A robot's upper arm is an open cast channel, and this cover must close it into a stiff box. The channel's flat rim is the datum. Two round hubs, radius 74.5 at v = 0 and 62 at v = 280, are joined by a beam 80 wide with 7 mm walls. The middle of its floor lies 28.5 below the rim.

- M3 threads at x = ±32.5, v = 0, 70, 140, 210, 280. Those at v = 0 and 280 are in steel hex posts, 5.5 across flats, that end level with the rim.
- Nine M4 threads at radius 57 about the first hub, every 30° from 150° to 390°.
- Ø5 m6 pins, each within a Ø0.04 zone, stand 6 proud at (±32.5, 62), (±32.5, 218), and at radius 54.5 about the second hub at −20°, 55°, 125° and 200°.

Cable parts rise 21.3 above the rim, within 27 of the centreline. The beam carries 41 N m of twist. A cord in the rim seals against dust. Any cover must fit any arm. 120 a year.

Twist sends a shear flow round the closed box. Its mean area is about 3,900 mm², so 41 N m gives 41,000 / (2 × 3,900) = 5.3 N/mm, or about 370 N for each 70 mm screw pitch. Friction can carry that if each M3 is drawn to 2.5 kN. The joint must therefore be metal on metal, with no soft gasket under the screws.

I sand-cast the cover in A356, with walls of 4 to 6 mm, and mill the rim flat. The beam part stands 26 mm high and leaves 22 inside, just over the cables. That gap is only 0.7, and a sand-cast ceiling can lie about 0.8 out of place. I therefore have the casting set up from its ceiling, and the rim milled 22 to 22.4 below it, which leaves 0.7 to 1.1 over the cables. The hub discs need only 14. Solid posts under the screws carry the clamping force straight to the rim, and at v = 0 and 280 to the steel posts. The pads at the M4 screws and at the second hub's four pins narrow by 2° a side toward the rim, as straight ones would tear the core when it leaves its box. At the rim they are still 12 and 10 wide.

The pin holes are reamed to Ø5.1, each within a Ø0.04 zone, so covers interchange. The pins place the cover and catch it if a blow makes it slip.

CAD program (build123d, mm):

```python
"""Arm cover. The rim lies at y = 109 and the cover rises toward +y; v runs along z."""

import functools
import math
from typing import NamedTuple
from build123d import *

UPPER_ARM = 280
DRAFT, STOCK, PRINT = 1.2, 2, 20  # castings: degrees, machining stock, length of a core print
PIN_PLAY = 0.1  # on the diameter: of a dowel in its second piece, where a pilot or further dowels must go in with it
LEAD_IN = 0.5
PITCH = {2: 0.4, 2.5: 0.45, 3: 0.5, 4: 0.7, 5: 0.8, 6: 1, 10: 1.5}
CLEAR = {2: 2.4, 2.5: 2.9, 3: 3.4, 4: 4.5, 5: 5.5, 6: 6.6, 10: 11}
HUB_R = 74.5
KNUCKLE_R = 62
BEAM_HALF = 40
ARM_RIM = 109
DISC_FACE, COVER_FACE, COVER_WALL = 123, 135, 4
COVER_SCREW_X, COVER_SCREW_ROWS, DISC_SCREW_R = 32.5, 5, 57
COVER_DOWEL = (5, 12)
BEAM_DOWEL_FROM_AXIS = 62
KNUCKLE_DOWEL_R = 54.5
KNUCKLE_DOWEL_ANGLES = (-20, 55, 125, 200)


def facing(way, at=(0, 0, 0)):
    """The plane through a point that looks along an axis; its x is the link's x, or the link's y where it looks along x."""
    normal = Vector(*[(way[1] == a) * (1 if way[0] == "+" else -1) for a in "XYZ"])
    return Plane(at, (0, 1, 0) if way[1] == "X" else (1, 0, 0), normal)


def polar(r, angle):
    return r * math.cos(math.radians(angle)), r * math.sin(math.radians(angle))


def corners(w, h, x=0, y=0):
    return [(x + i * w / 2, y + j * h / 2) for i, j in ((1, 1), (-1, 1), (-1, -1), (1, -1))]


def outline(points, plane=Plane.XY):
    """A face through corners (u, v), (u, v, chamfer) or (u, v, -radius)."""
    ends = []
    for before, (u, v, *size), after in zip(points[-1:] + points[:-1], points, points[1:] + points[:1]):
        here = Vector(u, v)
        a, b = (Vector(*before[:2]) - here).normalized(), (Vector(*after[:2]) - here).normalized()
        half = math.radians(a.get_angle(b)) / 2
        if not size or size[0] > 0:
            ends.append([here + a * size[0], here + b * size[0]] if size else [here])
        else:
            leg, rise = -size[0] / math.tan(half), -size[0] * (1 / math.sin(half) - 1)
            ends.append([here + a * leg, here + (a + b).normalized() * rise, here + b * leg])
    edges = []
    for corner, following in zip(ends, ends[1:] + ends[:1]):
        if len(corner) > 1:
            edges.append(Edge.make_line(*corner) if len(corner) == 2 else Edge.make_three_point_arc(*corner))
        edges.append(Edge.make_line(corner[-1], following[0]))
    face = Face(Wire(edges))
    return plane.location * (face if face.normal_at().Z > 0 else -face)


def oblong(w, h, r, x=0, y=0):
    return outline([(*p, -r) for p in corners(w, h, x, y)])


def spin(points, plane=Plane.XY, mode=Mode.ADD):
    """Revolves a half section of (radius, height) about the plane's normal."""
    revolve(plane.location * outline(points, Plane.XZ), Axis(plane.origin, plane.z_dir), mode=mode)


def push(sketch, plane, amount, taper=0, mode=Mode.ADD):
    """Extrudes a flat outline from a plane, along its normal."""
    with BuildPart(mode=Mode.PRIVATE) as prism:
        extrude(sketch, amount, taper=taper)
    add(plane.location * prism.part, mode=mode)


class Holes(NamedTuple):
    """Holes into a face: "drill", "tap" or "ream"; sink is a counterbore (diameter, depth) or a countersink (diameter,)."""
    name: str
    face: Plane
    spots: list
    kind: str
    d: float
    depth: float
    through: bool = False
    sink: tuple = ()

    core = property(lambda h: round(h.d, 1) - {"drill": 0, "tap": PITCH.get(h.d), "ream": 0.2}[h.kind])
    drilled = property(lambda h: h.depth + {"drill": 0, "tap": 3 * PITCH.get(h.d, 0), "ream": 1}[h.kind] * (not h.through))

    def places(self, lift=0):
        return [self.face.location * Pos(x, y, lift) for x, y in self.spots]

    def cut(self):
        mouth, proud = self.d / 2, 1
        side = [(mouth, proud)]
        if len(self.sink) == 2:
            side = [(self.sink[0] / 2, proud), (self.sink[0] / 2, -self.sink[1]), (mouth, -self.sink[1])]
        elif self.sink:
            side = [(self.sink[0] / 2, proud), (self.sink[0] / 2, 0), (mouth, mouth - self.sink[0] / 2)]
        side.append((mouth, -self.depth))
        if self.drilled > self.depth:
            side += [(self.core / 2, -self.depth), (self.core / 2, -self.drilled)]
        point = 0 if self.through else self.core / 2 * math.tan(math.radians(20))
        tool = Solid.revolve(outline([(0, proud), *side, (0, -self.drilled - point)], Plane.XZ), 360, Axis.Z)
        add([place * tool for place in self.places()], mode=Mode.SUBTRACT)


class Recess(NamedTuple):
    """Metal milled away over a floor, up to a height; fit marks a seat that is bored to H7, and lead the height of its lead-in chamfer."""
    name: str
    floor: Plane
    shape: Face
    height: float
    fit: bool = False
    lead: float = 0

    def cut(self):
        push(self.shape, self.floor, self.height, mode=Mode.SUBTRACT)
        if self.lead:
            r = self.shape.edge().radius
            spin([(r - 1, self.lead - LEAD_IN - 1), (r + LEAD_IN, self.lead), (r - 1, self.lead)], self.floor, Mode.SUBTRACT)


def clearance(name, face, spots, screw, depth, sink=()):
    return Holes(name, face, spots, "drill", CLEAR[screw], depth, True, sink)


def machine(features):
    for feature in features.values():
        feature.cut()


def named(*features):
    return {feature.name: feature for feature in features}


def underside(spots):
    return [(x, -y, *rest) for x, y, *rest in spots]


def arm_plane(y, z=0, way="+Y"):
    """A plane across the joint axes; in the plane's own x and y, the arm runs toward -y on "+Y" and toward +y on "-Y"."""
    return facing(way, (0, y, z))


COVER_SCREWS = [(side * COVER_SCREW_X, UPPER_ARM * k / (COVER_SCREW_ROWS - 1)) for k in range(COVER_SCREW_ROWS) for side in (-1, 1)]
DISC_ANGLES = [150 + 30 * k for k in range(9)]
DISC_SCREWS = [polar(DISC_SCREW_R, angle) for angle in DISC_ANGLES]
COVER_DISCS = ((0, HUB_R - 0.5, 10), (UPPER_ARM, KNUCKLE_R - 0.5, 13))  # place, radius and crown
BEAM_DOWELS = corners(2 * COVER_SCREW_X, UPPER_ARM - 2 * BEAM_DOWEL_FROM_AXIS, 0, UPPER_ARM / 2)
COVER_DOWELS = BEAM_DOWELS + [(x, UPPER_ARM + v) for x, v in (polar(KNUCKLE_DOWEL_R, angle) for angle in KNUCKLE_DOWEL_ANGLES)]


@functools.cache
def arm_cover_skin():
    low = ARM_RIM - STOCK
    strip = Pos(0, -UPPER_ARM / 2) * oblong(2 * BEAM_HALF, UPPER_ARM + 2 * BEAM_HALF + 10, BEAM_HALF - 0.5)
    with BuildPart() as cover:
        push(strip, arm_plane(low), COVER_FACE - low, DRAFT)
        fillet(cover.faces().sort_by(Axis.Y)[-1].edges(), 2.5)
        for v, r, crown in COVER_DISCS:
            spin([(0, low), (r, low), (r - 0.4, DISC_FACE, -crown), (0, DISC_FACE)], arm_plane(0, v))
    return cover.part


@functools.cache
def arm_cover_core():
    low = ARM_RIM - STOCK
    channel = oblong(2 * (BEAM_HALF - COVER_WALL) - 1, UPPER_ARM + 2 * BEAM_HALF, BEAM_HALF - COVER_WALL - 1)
    with BuildPart() as core:
        push(channel, arm_plane(low, UPPER_ARM / 2), COVER_FACE - COVER_WALL - low, 2)
        fillet(core.faces().sort_by(Axis.Y)[-1].edges(), 2)
        for v, r, crown in COVER_DISCS:
            spin([(0, low - PRINT), (r - 7, low - PRINT), (r - 6, low), (r - 6.4, DISC_FACE - 5, 5 - crown), (0, DISC_FACE - 5)], arm_plane(0, v))
        for angle in DISC_ANGLES:  # these pads and the next narrow toward the rim, so that the core leaves its box
            push(Rot(0, 0, angle) * oblong(22, 13, 5, DISC_SCREW_R + 4), arm_plane(DISC_FACE, way="-Y"), DISC_FACE - low, 2, Mode.SUBTRACT)
        for angle in KNUCKLE_DOWEL_ANGLES:
            push(Rot(0, 0, angle) * oblong(15, 11, 4, KNUCKLE_DOWEL_R + 2), arm_plane(DISC_FACE, UPPER_ARM, "-Y"), DISC_FACE - low, 2, Mode.SUBTRACT)
        for x, v in COVER_SCREWS + BEAM_DOWELS:
            spin([(0, low), (4.5, low), (5.3, COVER_FACE), (0, COVER_FACE)], facing("+Y", (x, 0, v)), Mode.SUBTRACT)
        push(channel, arm_plane(low, UPPER_ARM / 2, "-Y"), PRINT, 2)
    return core.part


def arm_cover_features():
    rim = arm_plane(ARM_RIM, way="-Y")
    return named(
        Recess("rim", rim, oblong(190, 460, 20, 0, UPPER_ARM / 2), STOCK + 1),  # set up from the cast ceiling, and milled 22 to 22.4 below it
        Holes("dowels", rim, COVER_DOWELS, "ream", COVER_DOWEL[0] + PIN_PLAY, COVER_DOWEL[1] / 2 + 0.5),
        clearance("cover screws", arm_plane(COVER_FACE), underside(COVER_SCREWS), 3, COVER_FACE - ARM_RIM, (6.2, 3.5)),
        clearance("disc screws", arm_plane(DISC_FACE), underside(DISC_SCREWS), 4, DISC_FACE - ARM_RIM, (8, 5)))


def point(frame, x=0, y=0, z=0):
    return [round(v, 4) for v in (frame * Pos(x, y, z)).position]


with BuildPart() as cover:
    add(arm_cover_skin())
    add(arm_cover_core(), mode=Mode.SUBTRACT)
    machine(arm_cover_features())

result = cover.part
```
